This is the bottom shelf of a push cart for tool holders. It ties two upright side panels together, sits on four castors and takes the knocks from machines and door frames.

Measured from the shelf's middle:
- Panels stand at both ends, outer faces 748 mm apart. Each is 666 mm wide, with gussets running 89 mm inward along the front and back, 61 mm high at the toe.
- Each panel has two tabs, 40 mm wide and 2.66 mm thick, 360 mm apart, pointing down.
- Castor centres are 624 mm apart lengthwise and 634 mm crosswise. At each, a 2.66 mm steel pad, 160 × 150 mm, is welded under the shelf and carries the castor's four bolts, which are welded to it. Their heads, 20 mm across and 4 mm high, come up from below on a 92 × 66.7 mm grid.
- The cart weighs up to 329 kg loaded. Bumps from the front and back must not reach the panels.
- Overall depth: 850 mm at most.
- It will be welded and powder coated. 600 a year.

One 2.66 mm DC01 sheet can be both shelf and bumper. It is laser-cut, and each long edge is folded back at 45 degrees into a rail. The rails make the base 756 mm deep, 45 mm proud of the panels at front and back, and stiffen the shelf between the panels.

Each rail's free edge ends 1.33 mm short of the gussets. That leaves room for a degree of overbend and the panel's own scatter, and the weld fills it. The fold needs an acute tool on the brake.

Sixteen 21 mm holes let the bolt heads lie in the sheet, where they also locate the pads that carry them. The heads stand only 1.3 mm above the shelf. Four notches, 40.25 mm wide, take the panels' tabs, so the panels are spaced before welding. Exposed corners are rounded to 3 mm.

The model, in build123d:

```python
"""Base."""

from math import cos, radians, sin, tan
from build123d import *

T = 2.66  # 12 gauge
BEND_R = 2.5
OUTER_R = BEND_R + T
CORNER_R = 3
WIDTH = 748
DEPTH = 666
TAB_W, TAB_SPAN, TAB_PLAY = 40, 360, 0.25  # tabs in notches of the base space the panels for welding
BASE_DEPTH = 756
RAIL_SLOPE = 45
RAIL_GAP = T / 2  # to each gusset, for a degree of overbend and the panel's own scatter; the weld fills it
DECK_W = BASE_DEPTH - 2 * OUTER_R  # flat between the bends
RAIL = ((DECK_W - DEPTH) / 2 - RAIL_GAP + BEND_R * sin(radians(RAIL_SLOPE))) / cos(radians(RAIL_SLOPE))
WHEELBASE, TRACK = 624, 634
MOUNT_HOLES = (92, 66.7)
STUD_HEAD_D = 20
HEAD_HOLE = STUD_HEAD_D + 1  # the heads lie in the base and locate the pad


def bent_section(*points, radius=BEND_R):
    """Section of the sheet, bent along a middle line."""
    with BuildSketch() as section:
        with BuildLine():
            FilletPolyline(*points, radius=radius + T / 2)
        trace(line_width=T)
    return section.sketch


def raised_corners(sheet):
    """The cut corners of a sheet piece that stand above its foot."""
    return [edge for edge in sheet.edges() if abs(edge.length - T) < 1e-4 and edge.center().Z > T]


def base_holes():
    """Holes for the weld screws' heads, and notches for the panels' tabs."""
    with BuildSketch() as holes:
        with GridLocations(WHEELBASE, TRACK, 2, 2), GridLocations(*MOUNT_HOLES, 2, 2):
            Circle(HEAD_HOLE / 2)
        with GridLocations(WIDTH, TAB_SPAN, 2, 2):
            Rectangle(2 * T, TAB_W + TAB_PLAY)
    return holes.sketch


slope = radians(RAIL_SLOPE)
setback = (BEND_R + T / 2) / tan(slope / 2)
apex = DECK_W / 2 + setback
y, z = apex - (RAIL + setback) * cos(slope), T / 2 + (RAIL + setback) * sin(slope)
with BuildPart() as base:
    with BuildSketch(Plane.YZ):
        add(bent_section((-y, z), (-apex, T / 2), (apex, T / 2), (y, z)))
    extrude(amount=WIDTH / 2, both=True)
    fillet(raised_corners(base), CORNER_R)
    extrude(base_holes(), T, mode=Mode.SUBTRACT)

result = base.part
```
